A roller that turns citrus under a camera has three discs on one axle, and this is the middle one. The axle is 8 mm, knurled, and the disc has to turn with it without other fastening. It runs between two yoke plates whose inner faces are 13.6 apart at the axle; a bridge between them comes within 36.8 of the axle's centre. The discs on either side are 82 across, but 79.4 at their inner edges, which lie 17 from the middle.

As the roller rises it passes between cradle fingers that stand 8.5 either side of the middle. Fruit is round, from 70 mm across and up to 0.7 kg, and the surface must not mark it. Driving torque stays under 10 N mm. Juice and damp are normal. 2,000 a year.

The yoke's bridge sets the limit: at 72 mm across, the disc passes it by 0.8 mm. A ball of 70 mm would sink 35 - √(35² - 17²) = 4.4 mm between the outer discs, and one of 82 mm sinks 41 - √(41² - 17²) = 3.7 mm. This disc stands 3.7 mm below their inner edges, so it carries fruit up to about 82 mm, which leans lightly on one outer disc, and larger round fruit rests on the outer two.

The rim is 11 mm wide with 1.5 mm rounded edges, which leaves 3 mm to the cradle's fingers. A 2.5 mm web joins it to a boss 13.2 mm long, which also centres the disc between the yoke's plates with 0.2 mm a side.

Polypropylene is light and doesn't mind juice. The bore is moulded at 7.9 mm, 0.1 under the axle, with a straight land of 5.8 mm on the knurl and draft beyond it. Both halves are alike, so a two-plate mould does it.

CAD program (build123d, mm):

```python
"""Large middle disc."""

from math import radians, tan
from build123d import *

DRAFT = 1
AXLE_D = 8
DISC_GRIP = 0.1
BORE_LEAD = 0.5
MID_BOSS = 6.6
LAND_HALF = 2.9
DISC_WALL = 2.5
RIM_R = 1.5
LARGE = dict(x=178.5, turn=180, link=7, ends=(-19, 99.5), roller=(55, 44.5), lift=40, skirt=-20, windows=[(5, 22)], hooks=[(-7, 6), (80, 6)], end_wall=19, lever=-15.2, wall=15.4, waist=-7,
             disc_r=41, disc_in=17, disc_out=26, dish_r=30, dish=4.5, hub_r=16, hub_end=38.5, mid_r=36, mid_half=5.5)


def slope(angle):
    return tan(radians(angle))


def outline(*corners):
    """A face through corners (u, v) or (u, v, radius)."""
    with BuildSketch() as face:
        with BuildLine():
            Polyline(*[c[:2] for c in corners], close=True)
        make_face()
        for c in corners:
            if len(c) > 2:
                fillet(face.vertices().sort_by_distance((*c[:2], 0))[0], c[2])
    return face.sketch


size = LARGE

r, half, bore, web = size["mid_r"], size["mid_half"], (AXLE_D - DISC_GRIP) / 2, DISC_WALL / 2
boss = bore + DISC_WALL
upper = [(r, 0), (r - 0.3, half, RIM_R), (r - DISC_WALL, half, 0.5), (r - DISC_WALL - 0.2, web, 0.8), (boss, web, 0.8), (boss - 0.2, MID_BOSS), (bore + BORE_LEAD, MID_BOSS),
         (bore + (MID_BOSS - LAND_HALF) * slope(DRAFT), MID_BOSS - BORE_LEAD), (bore, LAND_HALF)]
with BuildPart() as disc:
    revolve(Plane.XZ * outline(*upper, *[(c[0], -c[1], *c[2:]) for c in reversed(upper[1:])]), axis=Axis.Z)

result = disc.part
```
